A video transmitter board on a quadcopter draws 9 W and radiates 2.5 W; the rest must leave through this part, which lies flat on the board's upper face. The board is 36 mm square. Four M3 screws come up through it on a 30.5 mm square about its centre, reach 4.4 mm above it, and have to hold board and heat sink to the frame. A thin folded cover, 36.3 mm wide inside and open at two ends, rests on top, 7 mm above the board. Air moves only while the propellers turn. The yearly need is 5,000.

There are 6.5 W to shed in a height of 7 mm, so I want fins, and fins of constant section come cheapest from an extruded 6063 profile sawn to 36 mm. Nine fins, 1.1 mm thick at 2.6 mm pitch, rise 4.4 mm from a 2.6 mm base. Their sides and the floors between them give about 33 cm². In moving air at 50 W/m²K that means 6.5/(0.0033 × 50) = 39 K above the air, to be tested. In still air it would run far hotter, so long bench runs need a fan.

The screws need thread, which fins can't offer. Along both edges the profile therefore has a solid band, 5.7 mm wide and 4 mm high, with the M3 holes tapped right through it. That is eight turns of thread, and no nuts are needed. The fin tips carry the cover.

The model, in build123d:

```python
"""Heat sink."""

import math
from build123d import *

STACK_PITCH = 30.5  # 30.5 x 30.5 board pattern
VTX_W = 36
SINK_H, SINK_BASE, SINK_EDGE_W, SINK_EDGE_H, FINS, FIN_T, FIN_PITCH = 7, 2.6, 5.7, 4, 9, 1.1, 2.6


def outline(corners):
    """A face of straights and arcs through corners (x, y, radius)."""
    if sum(a[0] * b[1] - b[0] * a[1] for a, b in zip(corners, [*corners[1:], corners[0]])) < 0:
        corners = corners[::-1]
    points, bends = [Vector(x, y) for x, y, _ in corners], []
    for k, (point, (_, _, radius)) in enumerate(zip(points, corners)):
        before, after = (points[k - 1] - point).normalized(), (points[(k + 1) % len(points)] - point).normalized()
        reach = radius / math.tan(math.radians(before.get_angle(after)) / 2)
        bends.append((point + before * reach, point + after * reach, -before))
    edges = [Edge.make_line(a[1], b[0]) for a, b in zip(bends, [*bends[1:], bends[0]]) if (a[1] - b[0]).length > 1e-6]
    edges += [Edge.make_tangent_arc(start, way, end) for start, end, way in bends if (start - end).length > 1e-6]
    face = Face(Wire(edges))
    return Sketch([face if face.normal_at().Z > 0 else -face])


def flipped(corners):
    return [(-x, y, r) for x, y, r in corners[::-1]]


def left_right(points):
    return [(side * x, y) for x, y in points for side in (1, -1)]


def square(pitch, y=0):
    return left_right([(pitch / 2, y - pitch / 2), (pitch / 2, y + pitch / 2)])


def sink_section():
    edge = [(VTX_W / 2 - SINK_EDGE_W, SINK_BASE, 0), (VTX_W / 2 - SINK_EDGE_W, SINK_EDGE_H, 0), (VTX_W / 2, SINK_EDGE_H, 0), (VTX_W / 2, 0, 0)]
    middles = [(k - (FINS - 1) / 2) * FIN_PITCH for k in range(FINS)]
    fins = [(y + side * FIN_T / 2, z, 0) for y in middles for side, z in ((-1, SINK_BASE), (-1, SINK_H), (1, SINK_H), (1, SINK_BASE))]
    return flipped(edge) + fins + edge


with BuildPart() as sink:
    extrude(Plane.YZ * outline(sink_section()), VTX_W / 2, both=True)
    with Locations(*square(STACK_PITCH)):
        Hole(3 / 2)

result = sink.part
```
